Wet gels are laid on a glass plate in the top of a sliding lamp table. This part closes the table round the glass and keeps spills out of the lamps. Lengths are from the lens axis, heights from the bench.

- The lamp tray below is 184 mm long and 278 mm wide outside, centred on the axis.
- A flat glass frame, 181 x 278 mm, is welded under this part with its top 84.5 mm high.
- The glass, 164 x 208 mm, is centred and lies between 85 and 88 mm high. Its joint is filled with silicone and needs 1 mm all round.
- Four M3 nuts stand 1.5 mm proud of the tray's sides, 76 mm high, 40 mm forward and back. The part must be earthed through them.
- Slides beside the tray reach 70.5 mm high.
- A shelf in the shut door comes to 97.3 mm forward of the axis.
- Water and 70% ethanol; 600 a year.

Spills decide the form: a shallow lid whose four flanges all hang outside the tray, so that liquid runs off past the joint. It is folded from 1.5 mm 5052-H32, which does not rust under wet gels, and painted black.

The lid measures 187.3 x 284.4 mm outside. The side flanges end 71.5 mm high, 1 mm above the slides. The opening is 166 x 210 mm, which leaves the 1 mm joint for silicone, and the glass stands 2 mm above the lid, so a gel lies clear of the metal.

The side flanges have to pass the nuts as the lid goes on, so they hang 0.2 mm outside them. Two slots, 2.5 mm wide, free the middle 100 mm of each side. The screws can then draw that tongue in against the nuts, where the paint is masked off, and this earths the lid. The slots run on into the top, but the glass frame beneath closes them against spills.

CAD program (CadQuery, mm):

```python
"""Table cover. All four flanges lap outside the pan, so that spills run off."""

import cadquery as cq

M3_CLEAR = 3.4
CLINCH_HIGH = 1.5
HALF = 190
T = 1.5
AXIS_X = 136  # the optical axis
PAN_X = (44, 228)
PAN_Y = 139
PAN_Z = (34, 84.5)
GLASS = (164, 208, 3)
SLIDE_Z = 53
COVER_Y = PAN_Y + CLINCH_HIGH + 0.2  # inside the cover's side flanges

TABLE_SCREWS = [(AXIS_X + i * 40, 76) for i in (-1, 1)]  # they draw the cover's masked flanges onto the pan's nuts, which earths it


def bent(plane, points, start, end, t=T):
    """Sheet along a centre line (up, across and down), bent at an inner radius of one thickness, from start to end along the plane's normal."""
    (u0, low), (u1, high) = points
    h = t / 2
    sheet = (
        cq.Workplane(plane)
        .workplane(offset=start)
        .polyline([
            (u0 - h, low), (u0 - h, high + h), (u1 + h, high + h), (u1 + h, low),
            (u1 - h, low), (u1 - h, high - h), (u0 + h, high - h), (u0 + h, low),
        ])
        .close()
        .extrude(end - start)
    )
    along = cq.selectors.ParallelDirSelector(cq.Plane.named(plane).zDir)
    sheet = sheet.edges(along).edges(">>Z[-2]").fillet(t)
    return sheet.edges(along).edges(">Z").fillet(2 * t)


front, back, top, side, tab = PAN_X[0] - T / 2, PAN_X[1] + 0.3 + T / 2, PAN_Z[1] + T / 2, COVER_Y + T / 2, 50

reliefs = (
    cq.Workplane("XY", origin=(AXIS_X, 0, 0))
    .rarray(2 * tab + 2.5, HALF + PAN_Y - 20, 2, 2)
    .rect(2.5, HALF - (PAN_Y - 20))
    .extrude(100)
)
window = (
    cq.Workplane("XY", origin=(AXIS_X, 0, top))
    .box(GLASS[0] + 2, GLASS[1] + 2, 2 * T)
    .edges("|Z")
    .fillet(2)
)
bores = cq.Workplane("XZ").pushPoints(TABLE_SCREWS).circle(M3_CLEAR / 2).extrude(side + T, both=True)

result = (
    bent("XZ", [(front, top - 10), (back, top)], 3 - side, side - 3)
    .union(bent("YZ", [(-side, SLIDE_Z + 18.5), (side, top)], front + 3, back - 3))
    .cut(reliefs)
    .cut(window)
    .cut(bores)
)
```
